Cables climb the back of a robot's rear link, and this cover hides and guards them. Datum: the link's lower pivot, x forward, y up the link, z across, mm.

- Link: 200 between pivots, flanks at z ±22.5, back at x -26. Cables and clamps reach x -34.
- Held at (-16, 20) and (-16, 180) on both flanks, through 8 mm metal cups that fill the space from link to cover and end flush outside.
- The lower end swings into a slot 60 wide. In it, posts 10 in diameter come in to the link from both sides on the lower pivot's axis, and gear cases 62 in diameter stand in to z ±24 and come as close as (43, 25).
- Near the top, elbow caps 21 in diameter stand out to z ±27.5 and come as close as (32, 162).
- Cables enter at the bottom and leave over the top, and flex there.
- Goes on from behind, in a visible place. Indoors, to 45 °C.
- 200 a year.

A thin, visible, three-sided shell made 200 times a year suits moulding: ABS, 2 mm thick, painted. It opens forward, so the mould parts along x and the flanks have 1° of draft.

The width changes along its height. Low down it is 56 mm across at the screws, to pass the 60 mm slot. Between 76 and 141 mm up it widens to 62 mm, so its inside, 29 mm from the middle, clears the elbow caps at 27.5 mm.

The back wall's inner face is at x -37.5, about 3.5 mm behind the cable clamps. That wall is cut away from flank to flank below 13 mm and above 195 mm, where the cables bend in and out. Plain cuts through its sloping ends would leave inner edges of about 45°, and the cables flex right against them and would chafe. Both edges are therefore rounded to 1 mm over their whole width.

Corners have radii of 1 mm inside and 1.2 mm outside. The four 8 mm cup holes lie across the mould's opening direction, so they are drilled afterwards instead of adding slides.

The part in CadQuery (millimetres):

```python
"""Rear cover."""

import math
import cadquery as cq

DRAFT = 1
COVER_WALL, COVER_EDGE = 2, 1.2
COVER_ROOT = COVER_WALL / 2  # inside, where a flank meets the back wall
COVER_LIP = 1  # on the back wall's ends, where the cables flex
CUP = 8
REAR_COVER_BACK, REAR_COVER_FRONT, REAR_COVER_TOP, REAR_COVER_WALL_ENDS = -39.5, 29, 215, (13.4, 195.5)
REAR_COVER_HALF, REAR_COVER_TAPER, REAR_COVER_SCREWS = (28, 31), (76, 141), [(-16, 20), (-16, 180)]  # the half widths are measured at the screws


def outline(workplane, corners):
    """A closed wire through corners (x, y) or (x, y, radius)."""
    points = [cq.Vector(c[0], c[1]) for c in corners]
    for k, (corner, here) in enumerate(zip(corners, points)):
        back, on = (points[k - 1] - here).normalized(), (points[(k + 1) % len(points)] - here).normalized()
        radius, half = (corner[2] if len(corner) > 2 else 0), back.getAngle(on) / 2
        start = here + back * (radius / math.tan(half)) if radius else here
        workplane = workplane.lineTo(start.x, start.y) if k else workplane.moveTo(start.x, start.y)
        if radius:
            middle = here + (back + on).normalized() * (radius / math.sin(half) - radius)
            end = here + on * (radius / math.tan(half))
            workplane = workplane.threePointArc((middle.x, middle.y), (end.x, end.y))
    return workplane.close()


def slab(corners):
    """Extrudes an outline across the cover's whole width."""
    return outline(cq.Workplane("XY", origin=(0, 0, -40)), corners).extrude(80)


def mirrored(flank):
    """The corners of a flank (along, across, radius) and of its mirror image."""
    return flank + [(u, -v, *r) for u, v, *r in reversed(flank)]


def drafted(flanks, x):
    """What lies between a cover's flanks, which open towards +x."""
    plane = cq.Plane.named("YZ", origin=(x, 0, 0))
    wide = outline(cq.Workplane(plane), flanks).extrude(70, taper=-DRAFT)
    narrow = outline(cq.Workplane(plane), flanks).extrude(-50, taper=DRAFT)
    return wide.union(narrow)


def flank_edges(body):
    """The edges that run round a cover's two flanks."""
    return body.faces().filter(lambda f: abs(f.normalAt().z) < 0.1).edges("not |Z")


def cover_room(inside, flanks):
    """What a cover's back wall and flanks enclose, rounded where they meet."""
    return flank_edges(slab(inside).intersect(flanks)).fillet(COVER_ROOT)


def rear_flanks(inset):
    (narrow, wide), (low, high) = REAR_COVER_HALF, REAR_COVER_TAPER
    return drafted(mirrored([(-40, narrow - inset), (low, narrow - inset, 60), (high, wide - inset, 60), (250, wide - inset)]), REAR_COVER_SCREWS[0][0])


def rear_cover_side():
    back, front, top = REAR_COVER_BACK, REAR_COVER_FRONT, REAR_COVER_TOP
    return [(back, 20, 18), (-19, -1, 6), (-11, 4, 3), (1, 13, 4), (1, 54, 16), (front, 82, 16), (front, top, 25), (-14, top, 24), (back, 190, 18)]


def rear_cover_inside():
    """Runs out behind the cover below and above the back wall, whose ends it rounds."""
    inner, behind, (bottom, top) = REAR_COVER_BACK + COVER_WALL, REAR_COVER_BACK - 5, REAR_COVER_WALL_ENDS
    return [(inner, 20.8, 16), (-30.3, bottom, COVER_LIP), (behind, bottom), (behind, -12.5), (50, -12.5),
            (50, 245.5), (behind, 245.5), (behind, top), (-31.1, top, COVER_LIP), (inner, 189.2, 15)]


def rear_cover_moulding():
    body = slab(rear_cover_side()).intersect(rear_flanks(0))
    body = flank_edges(body).fillet(COVER_EDGE)
    return body.cut(cover_room(rear_cover_inside(), rear_flanks(COVER_WALL)))


screw_holes = cq.Workplane("XY", origin=(0, 0, -40)).pushPoints(REAR_COVER_SCREWS).circle(CUP / 2).extrude(80)

result = rear_cover_moulding().cut(screw_holes)
```
